- Carries an energy chain, 130 wide, beside a moving gantry bridge, and keeps it from wandering sideways.
- Datum: the chain's centre line at the bridge's middle, where this tray meets the next one end to end.
- Three brackets, 60 wide, lie below at 0, 805 and 1,610. The tray ends at the middle of the last.
- Each bracket has M5 threads 73 to either side of the centre line, 15 before and 15 after its own middle.
- Room: sensor leads run 90 or more from the centre line on the bridge's side. On the other side, a second bridge's tray comes close and leaves 88.
- Load: chain and cables, taken as 100 N a metre.
- Indoors, dry, light dust.
- 80 a year.

Sheet 2 mm thick, laser-cut and folded into a shallow channel, does this without tooling. The channel is 170 wide and 20 high. Its 85 half width stays inside both limits, and 166 inside leaves the chain 18 on each side. The M5 screws stand in that gap: their button heads, 9.5 wide and 2.75 high, leave only 3, and a chain that slides further can ride up on them. That lifts its side by about 3; the edges stand 18 above the floor, so 15 are left to stop it.

The folded edges guide the chain and stiffen the floor. Over 805 between brackets, 100 N a metre bends the channel by about 0.3 mm and stresses it to 18 MPa, so thicker sheet would only add weight to a moving bridge.

The tray is 1,610 long and has six 5.5 mm holes, in pairs at 15, 790 and 1,595. At each end it uses only its own half of the bracket, so the next tray screws to the other half and no extra joint piece is needed.

The part in FreeCAD (millimetres):

```python
"""Y tray."""

import FreeCAD as App
import Part
from FreeCAD import Vector

TRAY_W = 170
TRAY_H = 20
TRAY_T = 2
TRAY_HOLES = 146
Y_TRAYS, Y_BRACKETS = ((0, 1610), (1610, 1980)), (0, 805, 1610, 1900)
BRACKET_HOLES = 30
CLEARANCE = {3: 3.4, 4: 4.5, 5: 5.5, 6: 6.6, 8: 9, 10: 11, 12: 13.5, 16: 17.5}


def spaced(pitch, count=2, middle=0):
    return [middle + pitch * (k - (count - 1) / 2) for k in range(count)]


def tray_holes(span, brackets):
    """The first hole of each bracket that lies on the tray, on both sides."""
    inside = lambda places: [x for x in places if span[0] < x < span[1]]
    xs = [inside(spaced(BRACKET_HOLES, 2, x))[0] for x in brackets if span[0] <= x <= span[1]]
    return [(x, y) for x in xs for y in spaced(TRAY_HOLES)]


def rounded_block(span, width, bottom, top, radius):
    """A block along X with its two long bottom edges rounded."""
    length = span[1] - span[0]
    block = Part.makeBox(length, width, top - bottom, Vector(span[0], -width / 2, bottom))
    edges = [e for e in block.Edges
             if abs(e.CenterOfMass.z - bottom) < 0.01 and abs(e.Length - length) < 0.01]
    return block.makeFillet(radius, edges)


span = Y_TRAYS[0]
width = TRAY_W

outside = rounded_block(span, width, 0, TRAY_H, 2 * TRAY_T)
inside = rounded_block(span, width - 2 * TRAY_T, TRAY_T, TRAY_H, TRAY_T)
channel = outside.cut(inside)

holes = [Part.makeCylinder(CLEARANCE[5] / 2, TRAY_T, Vector(x, y, 0))
         for x, y in tray_holes(span, Y_BRACKETS)]
channel = channel.cut(holes)

result = channel
Part.show(result)
```
